A lift assist arm hangs from a steel column, and this part is the column's foot on a movable base.

- The column is a pipe of 270 mm outside diameter and 10 mm wall. It stands centrally on the part and is welded to it.
- Six upright ribs, 10 mm thick, brace the pipe. They reach 178 mm out from its face, at 30, 90, 150 degrees and so on.
- The base below is a flat steel pad with six M20 threads on a 460 mm circle, at 0, 60, 120 degrees and so on. The column must come off again.
- The column's bending at the foot is 8 kN m in work and about 12.5 kN m in an emergency stop, from any direction.
- Dry, indoor use. 80 a year.

The moment can come from any side, so six bolts share it evenly: the worst one pulls with 12.5 / (3 x 0.23) = 18 kN.

I cut the plate from 15 mm S235 by laser, holes included, because it is flat and needs no machining. A hexagon suits the pattern. Its corners lie under the ribs, 325 mm from the centre before rounding, so each rib's 313 mm reach ends on the plate. Its flats lie outside the bolts, with 51 mm from hole centre to edge.

Thickness depends on the ribs. Without them, 18 kN at 95 mm from the pipe would bend a strip 190 mm wide to about 240 MPa, which is S235's yield. With a rib on each side of every bolt, 15 mm is enough.

The bolt holes are 22 mm, which leaves room for weld distortion. The corners are rounded by 15 mm, and the middle has a 200 mm opening.

CAD program (CadQuery, mm):

```python
"""Sole plate."""

import cadquery as cq

SOLE_R, SOLE_T, SOLE_BOLTS = 325, 15, 230
CLEAR = {3: 3.4, 4: 4.5, 5: 5.5, 6: 6.6, 8: 9, 10: 11, 12: 13.5, 16: 17.5, 20: 22}


def make_sole_plate():
    return (
        cq.Workplane("XY")
        .polygon(6, 2 * SOLE_R)
        .extrude(SOLE_T)
        .edges("|Z")
        .fillet(15)
        .rotate((0, 0, 0), (0, 0, 1), 30)
        .faces(">Z")
        .workplane(origin=(0, 0, 0))
        .polarArray(SOLE_BOLTS, 0, 360, 6)
        .hole(CLEAR[20])
        .faces(">Z")
        .workplane(origin=(0, 0, 0))
        .hole(200)
    )


result = make_sole_plate()
```
